The floor of a small quadcopter also spreads battery current. You design the plate; an electrical engineer then lays copper on it. Datum: centre, x right, y forward. Arms stand at 45, 135, 225 and 315 degrees; r runs along each, t across.

- Per arm, above: two posts ending at r 58.7, with M2.5 threads at r 55, t ±10.25, and 2 mm pegs, 1.4 long with a 0.3 chamfer, at r 52.7, t ±14. They pull outward with 73 N.
- Per arm, below: a leg head reaching r 60.5, with a spigot 13.2 (r) x 9.7 x 1.2 high at r 49.5.
- M2.5 x 10 screws pass a 0.5 washer, 4 mm of leg and the plate into 4 mm threads.
- Solder pads: 9 mm square at x -33.5, y ±7.5; 6 mm square at r 37.5, t ±7.5. Total 60 A.
- Connectors of 10 x 25 mm pass on all four sides.
- 20 mm straps hold 0.9 kg of gear, 160 mm long in y.
- 50,000 a year.

The plate must carry both load and copper, so it is glass-fibre circuit board, FR-4, drilled and routed. At the standard 1.6 mm, the screws get 10 - 0.5 - 4 - 1.6 = 3.9 mm of thread, and pegs and spigots stay below the far face.

The edge crosses each arm at r 61, just past the leg head. Peg holes are 2.2 mm, and a 13.5 x 10 mm window takes each spigot with 0.15 mm of play a side. One peg presses with 37 N on 2 x 1.1 mm short of its chamfer, about 17 MPa.

Tabs 56 mm wide bring the length to 180 mm for the gear. Each has two 30 x 4.5 mm strap slots, and three narrower slots lie in the middle. Four 32 x 12 mm windows pass the connectors. The left one sits at x -46, against 41.5 on the right, because its inner edge must clear the battery pads, which reach x -38.

CAD program (build123d, mm):

```python
"""Power plate."""

import math
from build123d import *

RED_ANGLES, BLACK_ANGLES = (45, 135), (225, 315)
ARM_ANGLES = RED_ANGLES + BLACK_ANGLES
PLATE_T = 1.6
SEAT_X = 61                         # the plate ends here on the diagonals
LOWER_SCREWS = [(55, side * 20.5 / 2) for side in (1, -1)]
SCREW_HOLE_D = 3
PEGS = [(52.7, side * 28 / 2) for side in (1, -1)]   # one under each post, in the power plate
PEG_HOLE_D = 2.2
LOWER_L, TAB_W, TAB_CHAMFER, TAB_ROOT_R = 180, 56, 5, 8
FLANKS = [(57.5, 8), (-59.5, 22)]               # x, corner radius; the battery lead leaves at -x
WINDOW_L, WINDOW_W, WINDOW_R = 32, 12, 2
TAB_WINDOW_Y, FLANK_WINDOW_X = 46, (41.5, -46)
TAB_SLOT_X, TAB_SLOT_Y, TAB_SLOT_L, TAB_SLOT_W = 17, 69.5, 30, 4.5
STRAP_SLOTS, STRAP_SLOT_W = [(-9, 28), (0, 38), (9, 28)], 3.5
SEAT_WINDOW_X, SEAT_WINDOW_L, SEAT_WINDOW_W, SEAT_WINDOW_R = 49.5, 13.5, 10, 1


def turned(point, degrees):
    """A point of the plan, turned about the frame's centre."""
    v = Vector(*point).rotate(Axis.Z, degrees)
    return v.X, v.Y


def at_arms(points):
    """These points of one arm, repeated at all four."""
    return [turned(point, angle) for angle in ARM_ANGLES for point in points]


def corners(sketch, *points):
    """The corners of a sketch that lie nearest to these points."""
    return [sketch.vertices().sort_by_distance((*point, 0))[0] for point in points]


def both_sides(x, y):
    return (x, y), (x, -y)


diagonal = SEAT_X * math.sqrt(2)   # x + y along the edge of an arm seat
tab_x, tab_y = TAB_W / 2, LOWER_L / 2
(right, right_r), (left, left_r) = FLANKS
half = [(right, diagonal - right), (tab_x, diagonal - tab_x), (tab_x, tab_y), (-tab_x, tab_y), (-tab_x, diagonal - tab_x), (left, diagonal + left)]
with BuildPart() as plate:
    with BuildSketch() as plan:
        Polygon(*half, *[(x, -y) for x, y in half[::-1]], align=None)
        chamfer(corners(plan, *both_sides(*half[2]), *both_sides(*half[3])), TAB_CHAMFER)
        for point, radius in ((half[0], right_r), (half[1], TAB_ROOT_R), (half[4], TAB_ROOT_R), (half[5], left_r)):
            fillet(corners(plan, *both_sides(*point)), radius)
        with Locations(*both_sides(0, TAB_WINDOW_Y)):
            RectangleRounded(WINDOW_L, WINDOW_W, WINDOW_R, mode=Mode.SUBTRACT)
        with Locations(*[(x, 0) for x in FLANK_WINDOW_X]):
            RectangleRounded(WINDOW_W, WINDOW_L, WINDOW_R, mode=Mode.SUBTRACT)
        with GridLocations(2 * TAB_SLOT_X, 2 * TAB_SLOT_Y, 2, 2):
            SlotOverall(TAB_SLOT_L, TAB_SLOT_W, rotation=90, mode=Mode.SUBTRACT)
        for x, length in STRAP_SLOTS:
            with Locations((x, 0)):
                SlotOverall(length, STRAP_SLOT_W, rotation=90, mode=Mode.SUBTRACT)
        with PolarLocations(SEAT_WINDOW_X, 4, start_angle=ARM_ANGLES[0]):
            RectangleRounded(SEAT_WINDOW_L, SEAT_WINDOW_W, SEAT_WINDOW_R, mode=Mode.SUBTRACT)
    extrude(amount=PLATE_T)
    with Locations(*at_arms(LOWER_SCREWS)):
        Hole(SCREW_HOLE_D / 2)
    with Locations(*at_arms(PEGS)):
        Hole(PEG_HOLE_D / 2)

result = plate.part
```
